The rear half of a reel cabinet's right side has to be closed against fingers and splashes, and opened for service. The wall behind is a flat 5 mm aluminium plate with openings from 200 to 400 and 435 to 555 mm back, at heights of 60 to 125 and 140 to 415 mm. The front sheet ends at 329.5 mm back and the cabinet at 600. Edge strips cover the lowest and highest 14 mm of the 480 mm height, up to 575.5 mm back. Guards 24 mm high fill the two rear corners from 576 mm back on. Leads and a drum run close behind the wall. 120 a year.

The wall is flat and does the carrying, so a flat 2 mm aluminium sheet is enough, laser-cut and powder-coated. It runs from 330.5 to 600 mm back and from 14.5 to 465.5 mm up, which leaves 1 mm to the front sheet and 0.5 mm to the strips. The rear corners are notched by 24.5 mm to clear the guards.

The sheet alone does not keep all splashes out: its joint with the front sheet crosses the wall's lower opening, and from 60 to 125 mm up the 1 mm gap alone would lead straight into the cabinet. So before the sheets go on, a strip of self-adhesive aluminium tape, 30 mm wide and 0.1 mm thick, is stuck on the wall behind the joint, centred at 330 mm back and reaching from 50 to 135 mm up. It holds on 10 mm of wall above and below the opening and reaches 14.5 mm behind each sheet. A 65 mm piece of the same tape is first stuck to the middle of its adhesive side, so that no bare adhesive faces the leads. Both sheets lie on the tape alike, so it makes no step, and it stays on the wall when they come off. The model below lacks this tape; it holds only the sheet.

Five M4 screws go straight into threads in the 5 mm plate. With 6 mm screws only 4 mm enter it, so no tip comes out toward the leads or drum. Three stand along the joint with the front sheet, at 34, 230 and 446 mm up, where a bulge would show as a step; two hold the rear edge. All five keep to solid parts of the wall. The holes are 4.5 mm, so the sheet can be shifted until its gaps are even.

CAD program (build123d, mm):

```python
"""Rear cover."""

from math import atan2, cos, degrees, radians, sin
from build123d import *

CLEARANCE = {1.6: 1.8, 2: 2.4, 2.5: 2.9, 3: 3.4, 4: 4.5, 5: 5.5, 6: 6.6}  # ISO 273, medium
REEL_L = 600
REEL_H = 480
SKIN = 2
SEAMS = (70, 330)
TRIM = 14
CAP_L = 24
REAR_COVER_SCREWS = [(342, 34), (342, 230), (342, 446), (586, 34), (586, 446)]
TOP = (Align.CENTER, Align.CENTER, Align.MAX)


def polar(r, angle, centre=(0, 0)):
    return centre[0] + r * cos(radians(angle)), centre[1] + r * sin(radians(angle))


def outline(points, plane=Plane.XY):
    """A closed outline through (u, v); a third number rounds that corner or, if negative, chamfers it."""
    corners = []
    for before, (u, v, *edge), after in zip([points[-1], *points], points, [*points[1:], points[0]]):
        if edge and edge[0] < 0:
            corners += [polar(-edge[0], degrees(atan2(p[1] - v, p[0] - u)), (u, v)) for p in (before, after)]
        else:
            corners.append((u, v))
    with BuildSketch(plane) as s:
        Polygon(*corners, align=None)
        for u, v, *edge in points:
            if edge and edge[0] > 0:
                fillet(s.vertices().sort_by_distance((u, v, 0))[0], edge[0])
    return s.sketch


def drilled(d, depth):
    Cylinder(d / 2, depth, align=TOP, mode=Mode.SUBTRACT)


def panel(sketch, holes, size=4):
    """A flat skin with its screw holes."""
    with BuildPart() as p:
        extrude(sketch, amount=SKIN)
        with Locations(*[(u, v, SKIN) for u, v in holes]):
            drilled(CLEARANCE[size], SKIN)
    return p.part


front, low, high, notch = SEAMS[1] + 0.5, TRIM + 0.5, REEL_H - TRIM - 0.5, CAP_L + 0.5
edge = [(front, low), (REEL_L - notch, low), (REEL_L - notch, notch), (REEL_L, notch), (REEL_L, REEL_H - notch), (REEL_L - notch, REEL_H - notch), (REEL_L - notch, high), (front, high)]

result = panel(outline(edge), REAR_COVER_SCREWS)  # tape on the wall backs its joint with the front sheet
```
